Bladed rotor for a turbomolecular pump: 28,800 rpm, clockwise from above, up to 130 °C, in chlorine. 400 a year. Zero is the shaft's end face; up is positive.

- Shaft: 54.7 mm, with a 22 mm recess 8 deep, an M16 thread, and two 4 mm pins standing 9 mm out on a 42 mm circle. The bolt clamps through a balance disc: 39.94 mm spigot seated at 46, eight M6 clearance holes on 78 mm.
- Column inside the rotor: 108 mm across, up to −13; screw heads to −9. Purge gas needs a narrow gap round it.
- Vane rows, undersides: 23.5, −3.5, −30.5 (bore 147, 11.4 high); −49.5, −68.5 (173, 7.1); −82.5, −96.5 (197, 5.2).
- Surrounding bore: 259 mm, narrowing to 252 above 60.
- Grooved drag bore: 196 mm, −113.5 to −173. Base at −180.

At this speed a joint between discs could shift the balance, so bell, skirt and eight blade rows are one piece of forged 2618-T61, turned and then milled on five axes. The narrowest blade gap, in the lowest rows, is 3.2 mm and open radially to the cutter.

Tips at 256 mm run at 386 m/s. The top row has 26 blades, 22 mm high, twisting from 56° toward 40° at the tip. Their pull gives about 180 MPa at the root. Lower rows shrink to 13, 9 and 6 mm to fit between the vanes.

The skirt is 194 mm outside, 1 mm from the drag bore, with a 9 mm wall; hoop stress there is about 2,760 × 279² = 215 MPa. At 130 °C the stronger 7075-T6 would leave no safe margin over that: its yield is about 500 MPa when cold, but only about 185 MPa after 10,000 hours at 150 °C, and it creeps under load well before that. The skirt could grow into the drag bore, or burst. 2618-T61 creeps far more slowly, and keeps about 300 MPa after the same 10,000 hours at 150 °C, 1.4 times the stress in the skirt. A 10 mm radius eases the corner under the hub.

A 22.03 mm spigot grips inside the steel shaft, and tightens as the aluminium warms. The 4.2 mm pin holes meet their pins before it enters. The bell's 109.5 mm bore leaves the purge 0.75 mm.

The model, in build123d:

```python
"""Rotor, of forged 2618-T61. Levels in the constants count from the pump's floor, where the shaft's end face (the brief's zero) is at 318.
The solid's own origin is at the skirt's lower edge, so that face is at z = 172 in it. Up is positive."""

from collections import namedtuple
from math import cos, radians, sin, tan
from build123d import *

UP, DOWN = (Align.CENTER, Align.CENTER, Align.MIN), (Align.CENTER, Align.CENTER, Align.MAX)
PITCH = {3: 0.5, 4: 0.7, 5: 0.8, 6: 1, 8: 1.25, 16: 2}
CLEAR = {3: 3.4, 4: 4.5, 5: 5.5, 6: 6.6, 8: 9, 16: 17}
SHRINK = 0.03
Turned = namedtuple("Turned", "z h outside bore")


def steps(z, *lengths):
    """Points (r, z) of a stepped face, from z upward: each (diameter, where it ends)."""
    starts = [z] + [top for _, top in lengths]
    return [(d / 2, at) for (d, top), start in zip(lengths, starts) for at in (start, top)]


def turned(outside, bore=None):
    """A half section on its own origin, and the level z at which it stands in the pump."""
    z, top = outside[0][1], outside[-1][1]
    return Turned(z, top - z, *([(r, at - z) for r, at in side] for side in (outside, bore or steps(z, (0, top)))))


def circle(pcd, n, start=0):
    return [(pcd / 2 * cos(a), pcd / 2 * sin(a)) for a in (radians(start + 360 * k / n) for k in range(n))]


def above(points, z):
    return [Pos(x, y, z) for x, y in points]


def below(points, z):
    return [Pos(x, y, z) * Rot(180, 0, 0) for x, y in points]


ROTOR_TOP = 376
TIP_D, ROW_GAP, BLADE_EDGE = 256, 1.5, 0.3
HUB_D, FIRST_H, FIRST_BLADES, FIRST_T, FIRST_ANGLES = 130, 22, 26, 2.5, (56, 40)  # angles at root and tip
Stage = namedtuple("Stage", "root angle blade_h blade_t blades vane_h vanes")  # vanes in each stator half
UPPER = Stage(144, 35, 13, 2.5, 32, 11, 18)
MIDDLE = Stage(170, 27, 9, 2, 40, 7, 23)
LOWER = Stage(194, 20, 6, 1.5, 44, 5, 25)
STAGES = [UPPER] * 3 + [MIDDLE] * 2 + [LOWER] * 3
STATOR_ROWS, ROTOR_ROWS, level = [], [], ROTOR_TOP - FIRST_H
for over, under in zip(STAGES, STAGES[1:]):
    STATOR_ROWS.append((over, level := level - ROW_GAP - over.vane_h))
    ROTOR_ROWS.append((under, level := level - ROW_GAP - under.blade_h))
STACK_TOP = STATOR_ROWS[0][1]
ROWS_Z = level
COLUMN_D = 108
SKIRT_Z = 146
SKIRT_WALL = 9
FUNNEL_TOP = ROWS_Z - ROW_GAP
FUNNEL_H = 8
DRAG_TOP = FUNNEL_TOP - FUNNEL_H
SHAFT_TOP = 318
PINS = circle(42, 2)
REGISTER_D, REGISTER_H = 22, 8  # the rotor's spigot sits in the shaft's end, so that heat and speed tighten it
PIN_HOLE = (4.2, 10)
CONE_TOP, BELL_D, ROOF_R, HUB_SPIGOT_D, HUB_SPIGOT_H = 258, COLUMN_D + 1.5, 10, REGISTER_D + SHRINK, REGISTER_H - 1  # purge gas sweeps the narrow gap round the column
BALANCE_SPIGOT_D = 40
BALANCE_HOLES = circle(78, 8)
CUP_Z = ROTOR_TOP - 12
ROTOR = turned(steps(SKIRT_Z, *[(s.root, z + s.blade_h) for s, z in (ROTOR_ROWS[4], ROTOR_ROWS[2])], (UPPER.root, STACK_TOP + 4), (HUB_D, ROTOR_TOP)),
               steps(SKIRT_Z, (LOWER.root - 2 * SKIRT_WALL, DRAG_TOP)) + steps(CONE_TOP, (BELL_D, SHAFT_TOP),
               (HUB_SPIGOT_D, SHAFT_TOP - HUB_SPIGOT_H), (CLEAR[16], CUP_Z), (BALANCE_SPIGOT_D, ROTOR_TOP)))
BALANCE_TAP = (6, 10)


def section(piece, z=0):
    with BuildSketch(Plane.XZ.shift_origin((0, 0, z))) as half:
        Polygon(*piece.outside, *piece.bore[::-1], align=None)
    return half.sketch


def hole(places, d, depth):
    with Locations(*places):
        Cylinder(d / 2, depth, align=DOWN, mode=Mode.SUBTRACT)


def core_depth(d, depth):
    return depth + 3 * PITCH[d]


def tapped(places, d, depth):
    hole(places, d, depth)
    hole(places, d - PITCH[d], core_depth(d, depth))


def blade_section(r, h, angle, t):
    """Across a blade that points along +x. Its top edge leads, clockwise from above."""
    lean, half = h / 2 / tan(radians(angle)), t / 2 / sin(radians(angle))
    edge = lean + half - BLADE_EDGE / tan(radians(angle))
    with BuildSketch(Plane.YZ.offset(r)) as cut:
        Polygon((lean - half, 0), (edge, 0), (edge, BLADE_EDGE), (half - lean, h), (-edge, h), (-edge, h - BLADE_EDGE), align=None)
    return cut.sketch


def blade(root, tip, h, angles, t):
    with BuildPart() as part:
        loft([blade_section(r, h, angle, t) for r, angle in zip((root / 2 - 2, tip / 2), angles)], ruled=True)
        Cylinder(tip / 2 - 0.01, h, align=UP, mode=Mode.INTERSECT)
    return part.part


rows = [(blade(HUB_D, TIP_D, FIRST_H, FIRST_ANGLES, FIRST_T), FIRST_BLADES, ROTOR_TOP - FIRST_H)]
rows += [(blade(s.root, TIP_D, s.blade_h, (s.angle, s.angle), s.blade_t), s.blades, z) for s, z in ROTOR_ROWS]
with BuildPart() as part:
    revolve(section(ROTOR), Axis.Z)
    fillet(part.edges().filter_by(GeomType.CIRCLE).filter_by(lambda edge: abs(edge.radius - BELL_D / 2) < 0.01).sort_by(Axis.Z)[-1], ROOF_R)
    hole(below(PINS, SHAFT_TOP - SKIRT_Z), *PIN_HOLE)
    tapped(above(BALANCE_HOLES, ROTOR.h), *BALANCE_TAP)  # for balancing weights
    for one, count, z in rows:  # without the fillets that the ball cutter leaves at their roots
        with Locations((0, 0, z - SKIRT_Z)), PolarLocations(0, count):
            add(one)

result = part.part
```
